Each corner of a pallet robot's bumper has a signal lamp, and this is its window. The bumper is a 4 mm ABS shell with an opening 52 x 21 mm on the outside, which widens to about 58 x 21 mm on the inside. Round it the shell's inner face is flat for about 60 mm across the corner. The lamp should finish flush with the outside and be bonded from behind with a 0.2 mm line of adhesive. An LED board of 60 x 26 x 1.6 mm fastens to its back with two M3 x 8 screws, and must come off again for repair. Indoor use with occasional knocks; 600 a year.

A stepped block does three jobs: it fills the opening, seals it and carries the board. It is milled from acrylic plate, since 600 a year do not call for a mould.

The front step is 51.4 x 20.4 mm, 0.3 mm clear all round. It is 4.2 mm high, the shell's wall plus the adhesive, so the face ends flush. Behind it the rim is 60 x 27 mm, as wide as the flat allows. It overlaps the shell by 3 mm above and below, where most of the bond lies, and by about 1 mm at the ends. The rim's corners have a radius of 3 mm, which keeps about 1 mm at the opening's four square corners too, and over 0.5 mm if the lens sits 0.3 mm off centre both ways. A radius of 6 mm would leave less than 0.4 mm there, and nothing off centre, so the seal would not be sure.

A pocket of 42 x 21 mm, 3 mm deep, gives the LEDs room. Beside it are two blind M3 holes, 51 mm apart and 9 mm deep. The screws enter by 6.4 mm, so they do not bottom in the acrylic, and the front stays closed.

CAD program (CadQuery, mm):

```python
"""Corner lens."""

import cadquery as cq

SIDES = (-1, 1)
SHELL_WALL = 4
BOND = 0.2
LAMP_H = 21
LAMP_R = 1
CORNER_LAMP_W = 52
LENS_T, LENS_RIM, LENS_POCKET, LENS_POCKET_R, LENS_HOLE, LENS_PLAY = 15, 3, 3, 3.5, 9, 0.3
LENS_STEP = SHELL_WALL + BOND
CORNER_LENS_W = 60
LAMP_SCREW_IN = 4.5


def lamp_screws(width):
    return [(side * (width / 2 - LAMP_SCREW_IN), 0) for side in SIDES]


def oblong(length, width, radius):
    return cq.Sketch().rect(length, width).vertices().fillet(radius).reset()


def lens_outlines(window_width, width):
    """The face fills the window, the rim is glued behind it, and the LEDs look into the pocket.
    The rim's corners are no rounder than its overlap above and below, so that it seals the window's square corners."""
    return (oblong(window_width - 2 * LENS_PLAY, LAMP_H - 2 * LENS_PLAY, LAMP_R), oblong(width, LAMP_H + 2 * LENS_RIM, LENS_RIM),
            oblong(width - 4 * LAMP_SCREW_IN, LAMP_H, LENS_POCKET_R))


window_width = CORNER_LAMP_W
width = CORNER_LENS_W

face, rim, pocket = lens_outlines(window_width, width)
back = cq.Workplane("XY").workplane(offset=-LENS_T)

result = (
    back.placeSketch(rim).extrude(LENS_T - LENS_STEP)
    .union(cq.Workplane("XY").placeSketch(face).extrude(-LENS_STEP))
    .cut(back.placeSketch(pocket).extrude(LENS_POCKET))
    .cut(back.pushPoints(lamp_screws(width)).circle(3 / 2).extrude(LENS_HOLE))
)
```
